We need the repeated layer of a two-phase stepper motor's stator core. Forty-four of these and one end layer make a stack 22.5 mm long, so the yearly number is 22 million. All positions are from the shaft axis.

The rotor is 24.9 mm across with 50 teeth, 7.2° apart, separated by grooves 0.95 mm wide and 0.5 mm deep. It runs with a gap of 0.05 mm a side. End caps, 42.3 mm square, centre in the bore and are clamped by four M3 screws on a 31 mm square.

Eight coils are wound in place, alternately phase A and B. Each is 36 turns in six layers of six, at 0.45 mm pitch, over 0.9 mm of insulation. The winding needle enters from the bore and needs a 1.3 mm opening.

Layers must lock together, each a quarter turn on from the last, and the finished stack must show that this was done.

Alternating flux calls for thin electrical steel, and 22 million a year for a progressive die. I use 0.5 mm M400-50A.

Eight poles at 45° stand 6.25 tooth pitches apart, which puts neighbouring phases a quarter tooth out of step. Each has six teeth with grooves like the rotor's. The bore is 25 mm, honed as a stack, because a punched edge cannot hold a 0.05 mm gap.

The slots run from 13.9 to 18.8 mm from the axis. Those 4.9 mm take 1.8 of insulation and six wires. Their mouths are 1.3 mm. Stems are 3.2 mm wide and the yoke 2.2 mm at the flat sides. A 1.2 mm fillet under each pole's shoe keeps about 1.2 mm of steel behind the grooves.

Eight half-sheared dimples lock the sheets. Their pattern repeats every quarter turn. One notch, 3.4 mm off a side's middle, does not, so it shows on every fourth sheet.

CAD program (FreeCAD, mm):

```python
"""Stator sheet."""

import math
import FreeCAD as App
import Part
from FreeCAD import Vector

HOLE_PITCH = 31  # NEMA 17
SHEET = 0.5
STATOR_SIDE = 42
STATOR_CORNER_D = 50.2
STATOR_BLEND = 3
DIE_ROLL = 0.1  # the rounded side of a blanked edge
MARK_WIDTH, MARK_DEPTH, MARK_OFFSET = 1, 0.4, 3.4  # one notch a sheet shows how it was turned in the stack
TIE_HOLE = 3.4
BORE = 25
POLES = 8
POLE_ANGLE = 360 / POLES
POLE_TEETH = 6
YOKE = 18.8  # from the axis to the slot's outer wall
SHOE_BACK = 13.9  # from the axis to the slot's inner wall
STEM = 3.2
SLOT_MOUTH = 1.3  # lets the winding needle through
SLOT_CORNER = 0.3
SHOE_FILLET = 1.2  # leaves 1.2 of steel behind the grooves for the outer teeth's flux
GROOVE_WIDTH, GROOVE_DEPTH, GROOVE_CORNER = 0.95, 0.5, 0.3  # between two teeth, on stator and rotor
STATOR_DIMPLE, STATOR_DIMPLE_AT = 1.5, (12, 18.6)
DIMPLE_HEIGHT = 0.25
DIMPLE_GRIP = 0.02  # peg over pit: the die's opening is wider than its punch
ROTOR_TEETH = 50
TOOTH_ANGLE = 360 / ROTOR_TEETH
COIL_R = (SHOE_BACK + YOKE) / 2
CORNERS = [(x * HOLE_PITCH / 2, y * HOLE_PITCH / 2) for x, y in ((1, 1), (-1, 1), (-1, -1), (1, -1))]
STATOR_DIMPLES = [(sx * x, sy * y) for x, y in (STATOR_DIMPLE_AT, STATOR_DIMPLE_AT[::-1]) for sx in (1, -1) for sy in (1, -1)]
GROOVE_ANGLES = [(k - (POLE_TEETH - 2) / 2) * TOOTH_ANGLE for k in range(POLE_TEETH - 1)]
SHOE_CORNERS = (1, 5)  # of a slot's six, those between stem and shoe
CUT = 3 * SHEET  # height of the cutters, which stand out on both sides of the sheet
Z = Vector(0, 0, 1)


def uprights(solid):
    return [e for e in solid.Edges if e.BoundBox.ZLength > SHEET / 2]


def frame(side, corner_d, blend):
    square = Part.makeBox(side, side, SHEET, Vector(-side / 2, -side / 2, 0))
    outline = square.common(Part.makeCylinder(corner_d / 2, SHEET))
    return outline.makeFillet(blend, uprights(outline))


def slot_corners():
    """The six corners of the winding slot that lies about +y."""
    turn = App.Rotation(Z, POLE_ANGLE / 2)
    half = [turn.multVec(Vector(STEM / 2, y, 0)) for y in (SHOE_BACK, YOKE)]
    tips = [Vector(0, y / math.cos(math.radians(POLE_ANGLE / 2)), 0) for y in (SHOE_BACK, YOKE)]
    return [tips[0], *(Vector(-p.x, p.y, 0) for p in half), tips[1], *half[::-1]]


def slot_cutter():
    corners = slot_corners()
    slot = Part.Face(Part.makePolygon(corners + corners[:1])).extrude(Vector(0, 0, CUT))
    for k, point in enumerate(corners):
        edges = [e for e in uprights(slot) if math.hypot(e.CenterOfMass.x - point.x, e.CenterOfMass.y - point.y) < 0.01]
        slot = slot.makeFillet(SHOE_FILLET if k in SHOE_CORNERS else SLOT_CORNER, edges)
    return slot


def groove_cutter():
    groove = Part.makeBox(GROOVE_WIDTH, 2 * GROOVE_DEPTH, CUT, Vector(-GROOVE_WIDTH / 2, BORE / 2 - GROOVE_DEPTH, 0))
    return groove.makeFillet(GROOVE_CORNER, uprights(groove))


def mouth_cutter():
    return Part.makeBox(SLOT_MOUTH, COIL_R - BORE / 2 + 1, CUT, Vector(-SLOT_MOUTH / 2, BORE / 2 - 0.5, 0))


def stator_blank():
    blank = frame(STATOR_SIDE, STATOR_CORNER_D, STATOR_BLEND)
    blank = blank.makeChamfer(DIE_ROLL, [e for e in blank.Edges if e.CenterOfMass.z < SHEET / 4])

    groove, slot, mouth = groove_cutter(), slot_cutter(), mouth_cutter()
    cutters = [Part.makeCylinder(BORE / 2, CUT)]
    for k in range(POLES):
        pole = k * POLE_ANGLE
        cutters += [groove.rotated(Vector(), Z, pole + a) for a in GROOVE_ANGLES]
        cutters += [c.rotated(Vector(), Z, pole + POLE_ANGLE / 2) for c in (slot, mouth)]
    cutters += [Part.makeCylinder(TIE_HOLE / 2, CUT, Vector(x, y, 0)) for x, y in CORNERS]
    cutters.append(Part.makeBox(2 * MARK_DEPTH, MARK_WIDTH, CUT,
                                Vector(STATOR_SIDE / 2 - MARK_DEPTH, MARK_OFFSET - MARK_WIDTH / 2, 0)))
    return blank.cut([c.translated(Vector(0, 0, -SHEET)) for c in cutters]).removeSplitter()


pits = [Part.makeCylinder(STATOR_DIMPLE / 2, DIMPLE_HEIGHT, Vector(x, y, 0)) for x, y in STATOR_DIMPLES]
pegs = [Part.makeCylinder((STATOR_DIMPLE + DIMPLE_GRIP) / 2, DIMPLE_HEIGHT, Vector(x, y, SHEET)) for x, y in STATOR_DIMPLES]

result = stator_blank().cut(pits).fuse(pegs).removeSplitter()
Part.show(result)
```
